Settings on a garden machine are made by turning this knob and pressing it to confirm, often with wet fingers. It goes on an encoder shaft 6 mm across, with a flat that leaves 4.5. Heights count from the top of the panel's collar: the flat runs from 0.3 to 7 mm above it. The collar is 12 across with a hole of 8.4, in which an O-ring round the shaft lies with its top 0.7 below the datum. The knob must be free to go down 1 mm without touching that ring. The keypad's surface lies 1.8 below the datum, and the corners of its four keys come to 23.8 mm from the shaft's axis. A lid closes just over 30 mm above. It sees rain and sun when the lid is open; 60,000 a year.

Fingers need a broad grip, and the keys leave 23.8 mm of radius. At 32 mm across and 11 high, the knob keeps almost 8 mm from their corners. It is moulded in ASA, which stands sunlight, as a cup with walls of about 2 mm, so that the top does not sink. Over the hub it still might if the bore ended with the shaft at 7 mm: up to the top at 10.4 the plastic would be 3.4 mm thick. So the core runs on to 8.4 mm, which leaves 2 mm, and the shaft's end stops on a web 1 mm thick across the bore. A ledge 0.8 mm wide all round would stop it too, but would make the hub's wall 2.8 mm thick where it meets the top. Beside the bore's flat a round hub would be too thick as well, 5 - 1.525 = 3.475 mm at the top. There its outside has a flat too, which leaves about 2.2 mm. It leans by 1 degree to leave the mould, from 3.6 mm off the axis at the nose to 3.75 at the top. Forty-eight small flutes give wet fingers a hold.

The D-shaped bore is 6.05 mm with 4.55 across the flat, 0.05 wider than the shaft each way. Three pointed ribs 0.1 mm high, one on the flat and two on the round, grip the shaft over 5.4 mm without a screw. A plain bore 0.1 tighter than the shaft would grip too hard. The hub would stay stretched by 0.1 / 5.9 = 1.7%, where ASA should bear well under 1% for good, and it might crack, first at the thin nose. Pushing it on would also load the encoder with several hundred newtons. The ribs stand only 0.1 - 0.025 = 0.075 mm in the shaft's way, and it crushes their tips to a width of 0.087 mm as it enters. At about 80 MPa each rib then presses with 0.087 x 5.4 x 80 = 38 N, and with a friction of 0.3 the knob goes on with 3 x 38 x 0.3 = 34 N. The hub's wall of 1.9 mm bears a bending moment of 0.19 x 38 x 4 = 29 N mm from them, which is 9 MPa, and at ASA's 2200 MPa it stretches by 0.4%. The ribs start at 1.6 mm, above the nose, whose wall is only about 0.7 mm. Pressing decides the hub's lower end. Its nose is 7.4 mm across and enters the 8.4 mm hole. It starts 0.5 above the datum, so it has 1.2 mm before it reaches the O-ring. Above the nose the hub widens in a cone, whose shoulder stays 1.6 mm above the collar, and the skirt has 1.8 mm over the keypad.

CAD program (build123d, mm):

```python
"""Dial."""

import math
from build123d import *

def tan(degrees):
    return math.tan(math.radians(degrees))


DIAL_GLAND = 8.4
DIAL_D = 32
DIAL_H = 11
DIAL_FLUTES = 48
DIAL_BORE, DIAL_FLAT, SHAFT_END = 6.05, 4.55, 7  # the bore and its width across the flat clear the shaft by 0.05
DIAL_NOSE, DIAL_SHOULDER = DIAL_GLAND - 1, 1.6  # pressed, the hub's nose dips into the gland, and the encoder's switch closes


def outline_edges(corners, inset=0, z=0):
    """Lines and arcs round corners (x, y) or (x, y, radius), moved inward by inset."""
    points = [Vector(c[0], c[1], z) for c in corners]
    hand = math.copysign(1, sum(a.X * b.Y - a.Y * b.X for a, b in zip(points, points[1:] + points[:1])))
    runs = []
    for k, p in enumerate(points):
        u, v = (p - points[k - 1]).normalized(), (points[(k + 1) % len(points)] - p).normalized()
        turn = math.atan2(u.cross(v).Z, u.dot(v))
        p = p + Vector(-u.Y - v.Y, u.X + v.X) * (hand * inset / (1 + u.dot(v)))
        if len(corners[k]) > 2 and corners[k][2]:
            r = max(corners[k][2] - inset * hand * math.copysign(1, turn), 0.3)
            reach = r * math.tan(abs(turn) / 2)
            runs.append([p - u * reach, p + (v - u).normalized() * (r / math.cos(turn / 2) - r), p + v * reach])
        else:
            runs.append([p])
    edges = []
    for run, following in zip(runs, runs[1:] + runs[:1]):
        edges += [Edge.make_three_point_arc(*run)] if len(run) > 1 else []
        edges += [Edge.make_line(run[-1], following[0])] if (run[-1] - following[0]).length > 1e-6 else []
    return edges


def outline(corners, inset=0, z=0):
    return Wire(outline_edges(corners, inset, z))


def turned(profile, degrees=360):
    """A profile (r, z) or (r, z, radius) revolved about z."""
    return Solid.revolve(Face(outline(profile)).transformed(rotate=(90, 0, 0)), degrees, Axis.Z)


def peg(d, z0, z1, draft=0.7):
    """A round boss or core pin, d across at z0, that narrows toward z1."""
    return turned([(0, z0), (d / 2, z0), (d / 2 - abs(z1 - z0) * tan(draft), z1), (0, z1)])


def d_section(d, across_flat):
    with BuildSketch() as section:
        Circle(d / 2)
        with Locations((across_flat - d / 2, 0)):
            Rectangle(d, d, align=(Align.MIN, Align.CENTER), mode=Mode.SUBTRACT)
    return section.sketch.face()


r = DIAL_D / 2
with BuildPart() as dial:
    add(turned([(r, 0), (r - 0.2, DIAL_H - 2), (r - 2, DIAL_H), (r - 4.5, DIAL_H), (r - 5, DIAL_H - 0.6), (0, DIAL_H - 0.6), (0, 0.5), (DIAL_NOSE / 2, 0.5), (4.8, DIAL_SHOULDER),
                (5, DIAL_H - 2.6), (r - 2.6, DIAL_H - 2.6), (r - 2, 0)]))
    with PolarLocations(r, DIAL_FLUTES):
        add(peg(1, 1.5, DIAL_H, -1), mode=Mode.SUBTRACT)
    under = DIAL_H - 2.6  # the underside of the top
    side = Face(outline([(DIAL_NOSE / 2 - 0.1, 0), (6, 0), (6, under), (DIAL_NOSE / 2 + 0.05, under)])).transformed(rotate=(90, 0, 0))
    add(Pos(0, 4, 0) * Solid.extrude(side, (0, -8, 0)), mode=Mode.SUBTRACT)  # a flat outside the hub keeps its wall even beside the bore's flat
    extrude(d_section(DIAL_BORE, DIAL_FLAT), amount=under, mode=Mode.SUBTRACT)
    for reach, angle in ((DIAL_FLAT - DIAL_BORE / 2, 0), (DIAL_BORE / 2, 120), (DIAL_BORE / 2, 240)):  # pointed ribs, which the encoder's shaft crushes
        rib = outline([(reach - 0.1, 0), (reach + 0.2, -0.3 * tan(30)), (reach + 0.2, 0.3 * tan(30))], z=DIAL_SHOULDER)
        add(Rot(0, 0, angle) * Solid.extrude(Face(rib), (0, 0, under + 0.5 - DIAL_SHOULDER)))
    with Locations((0, 0, SHAFT_END)):  # the shaft's end stops on this web
        Box(1, 6.4, 2, align=(Align.CENTER, Align.CENTER, Align.MIN))

result = dial.part
```
